On the bench, a pipette stand needs an extra 145 mm of height between its stem and its turning head. This part is that removable post.

Datum is its foot, which stands on a stem 33 mm across. A separate plug, permanently fixed in the foot, carries the M8 stud that screws into the stem. The plug has a flange 30 mm across and 1.5 mm thick, flush with the foot, and a body 27.8 mm across that reaches 13.5 mm up.

At 145 mm, the top takes a headed brass M8 insert: 12.7 mm long, for a 9.6 mm hole, with a head 11.1 × 1.3 mm that lies flush. A bush flange, 17 mm across, turns on this face. The hub above is 27 mm across and is open underneath between 17 and 23 mm.

Loads are 16 N down in daily use, and 50 N more when someone presses on a hook 76 mm off the axis, which makes a bending moment of 3.8 N·m. A pull at the top puts 60 N up on the insert. Users unscrew the post by hand and wipe it with ethanol or bleach. Make 20,000 a year.

A hollow ABS post, injection moulded on one long core, suits the load. At the top, where the tube is 27 mm outside and 22 mm inside, 3.8 N·m gives only about 3.5 N/mm².

The outside tapers from 33 mm at the stem to 27 mm at the hub. Over 145 mm that is 1.2° a side, which frees the part from cavity and core with an even 2.5 mm wall. The core leaves through the foot, so the foot stays open for the plug. A step 30.2 mm across and 1.5 mm deep takes the plug's flange, with 0.1 mm a side for cement.

The top is a 3.2 mm end wall with a 14 mm deep boss for the insert, and a recess brings its head flush with the running face. The sprue sits on the top at 10 mm radius, outside the bush flange and under the open part of the hub.

The model, in CadQuery:

```python
"""Column."""

from math import radians, tan
import cadquery as cq

WALL = 2.5
DRAFT = 1
RIB_DRAFT = 0.5
INSERT_HOLE = 9.6
INSERT_L = 12.7
INSERT_HEAD_D, INSERT_HEAD_T, BOSS_R, BOSS_L, END_WALL = 11.1, 1.3, 8.8, 14, 3.2
SEAM_R = 16.5
COLUMN_L, COLUMN_R = 145, 13.5
PLUG_R = 15
PLUG_STEP = 1.5
PLAY = 0.1


def lean(height, angle=DRAFT):
    return height * tan(radians(angle))


def outline(corners):
    """A face through the corners, each rounded to its radius."""
    points = [corner[:2] for corner in corners]
    sketch = cq.Sketch().polygon([*points, points[0]])
    for x, y, radius in corners:
        if radius:
            sketch = sketch.reset().vertices(cq.selectors.NearestToPointSelector((x, y, 0))).fillet(radius)
    return sketch.reset()


def insert_end(radius, z):
    """Section of a tube's top and its insert boss, from the outer edge round to the inner wall."""
    mouth, hole, seat = INSERT_HEAD_D / 2 + PLAY, INSERT_HOLE / 2, z - INSERT_HEAD_T
    return [(radius, z, 0.4), (mouth, z, 0), (mouth, seat, 0), (hole, seat, 0), (hole - lean(INSERT_L, RIB_DRAFT), z - BOSS_L, 0),
            (BOSS_R - lean(BOSS_L), z - BOSS_L, 0.5), (BOSS_R, z - END_WALL, 0.6), (radius - WALL, z - END_WALL, 0.6)]


profile = outline([(PLUG_R + PLAY, 0, 0), (SEAM_R, 0, 0.4), *insert_end(COLUMN_R, COLUMN_L),
                   (SEAM_R - WALL, PLUG_STEP, 0), (PLUG_R + PLAY, PLUG_STEP, 0)])

result = cq.Workplane("XZ").placeSketch(profile).revolve(360, (0, 0, 0), (0, 1, 0))
```
